A robot joint's brake is a spring-loaded stack on a steel motor shaft. This part closes the stack and carries the motor's encoder ring.

Measured along the shaft from its last shoulder, toward the tail:
- Shaft: 29.9 mm before the shoulder. After it, 28 mm plain for 1.2 mm, then thread M28 × 0.75 up to 5.3 mm.
- The stack's last ring, 43 mm outside, presses on this part at 0 mm with up to 810 N.
- Encoder ring: 44 mm outside, 30 mm bore, 1.5 mm thick, bonded. Its back lies at 3.8 mm and it must run true.
- A fixed heat conductor begins 23.5 mm from the axis.
- A circuit board lies at 6.7 mm.
- Up to 3,030 rpm, both ways.
- 3,000 needed a year.

The simplest part that does both jobs is a ring nut. It screws up to the shaft's shoulder, so the shoulder and not the fitter's hand sets the spring's height. Thread lock keeps it there when the motor reverses.

It is turned from C45 bar. Steel expands with the shaft, and the spigot under the encoder ring is only about 1 mm thick outside the thread.

The body is 44 mm across and 3.8 mm high. That backs the whole 43 mm ring of the stack, puts the encoder at its height and clears the heat conductor by 1.5 mm. Above it the 29.94 mm spigot centres the encoder ring with a 0.03 mm glue line. The first 1.2 mm of bore runs on the shaft's plain part, because a thread alone would not centre it.

The 4.1 mm of thread carries 810 N at about 5 MPa. Two opposite holes, 2 mm across and 3 mm deep, take a hook spanner.

The model, in build123d:

```python
"""Large brake hub."""

from math import sqrt
from types import SimpleNamespace as Sizes
from build123d import *

ROUND = "round"  # marks a corner of an outline that has a radius
BOND = 0.03  # glue line
AUX, SAFE, FUSED = "+48V_AUX", "+48V_SAFE", "+48V_WRIST"  # rails beside the motors' own
LARGE = Sizes(name="Large", shaft=30, end=28, flats=28.4, shoulder=33, shaft_bore=23, bearing=42, balls=22, seal=37, nose_seal=(35, 4), hub=50, tube=22, tube_bore=19, tube_head=39,
              ring=(30, 44), pole=2, star=34, star_root=25, pin_r=32, board=45, post_r=39.5, posts=(0, 120, 240), press=0.022, spring_h=1.3, preload=300, lead_hole=9, lead_angle=-15,
              bridge_x=(-14, 21), bridge_y=(-23.5, -35, -43), bridge_screws=((-9, -38.5), (14, -38.5)), pad_w=18,
              tube_plug=(5, 35), branch_plug=(31, 14), motor_plug=(29, -22.6), brake_plug=(-30, 24), tie_offset=6.5, lead_wire="AWG16 PTFE",
              tube_pins=[AUX, "CANH", "+48V", "+48V", "+48V", FUSED, "GND", "CANL", "GND", "GND", SAFE, None],
              branch_pins=[AUX, "CANH", "+48V", "+48V", "+48V", "GND", "CANL", "GND", "GND", SAFE])
HUB_Z = 8.3
RING_Z = 12.1
SPANNER_D = 2
SPANNER_DEPTH = 3
RING_T = 1.5
SWAP = Location(Plane((0, 0, 0), x_dir=(0, 0, 1), z_dir=(1, 0, 0)))  # z along x, x along z


def broken(points):
    """An outline of (r, z). A third number chamfers that corner; with ROUND after it, it rounds a square one."""
    out = []
    for before, here, after in zip(points[-1:] + points[:-1], points, points[1:] + points[:1]):
        if len(here) == 2:
            out.append(here)
            continue
        corner = Vector(here[:2])
        back, on = [(Vector(other[:2]) - corner).normalized() * here[2] for other in (before, after)]
        start, middle, end = [tuple(corner + shift)[:2] for shift in (back, (back + on) * (1 - sqrt(0.5)), on)]
        out += [start, (*middle, ROUND), end] if ROUND in here else [start, end]
    return out


def turned(points):
    outline = broken(points)
    with BuildPart() as part:
        with BuildSketch(Plane.XZ):
            with BuildLine():
                for before, here, after in zip(outline[-1:] + outline[:-1], outline, outline[1:] + outline[:1]):
                    if ROUND in here:
                        ThreePointArc(before, here[:2], after)
                    elif ROUND not in after:
                        Line(here, after)
            make_face()
        revolve(axis=Axis.Z)
    return part.part


def spaced(count, start=0):
    return [start + k * 360 / count for k in range(count)]


def radial(r, angle, z):
    """A place on a barrel, its z pointing outward."""
    return Rot(0, 0, angle) * Pos(r, 0, z) * SWAP


def brake_hub_outline(k):
    """Closes the brake's stack below, and carries the motor's encoder ring above. It goes on with thread lock."""
    step, seat = RING_Z - HUB_Z, k.ring[0] / 2 - BOND
    return [(k.end / 2, 0, 0.3), (k.ring[1] / 2, 0), (k.ring[1] / 2, step), (seat, step), (seat, step + RING_T, 0.3), (k.end / 2, step + RING_T)]


def spanner_holes(k):
    return [radial(k.ring[1] / 2, a, (RING_Z - HUB_Z) / 2) for a in spaced(2, 90)]


k = LARGE

with BuildPart() as part:
    add(turned(brake_hub_outline(k)))
    with Locations(*spanner_holes(k)):
        Cylinder(SPANNER_D / 2, 2 * SPANNER_DEPTH, mode=Mode.SUBTRACT)

result = part.part
```
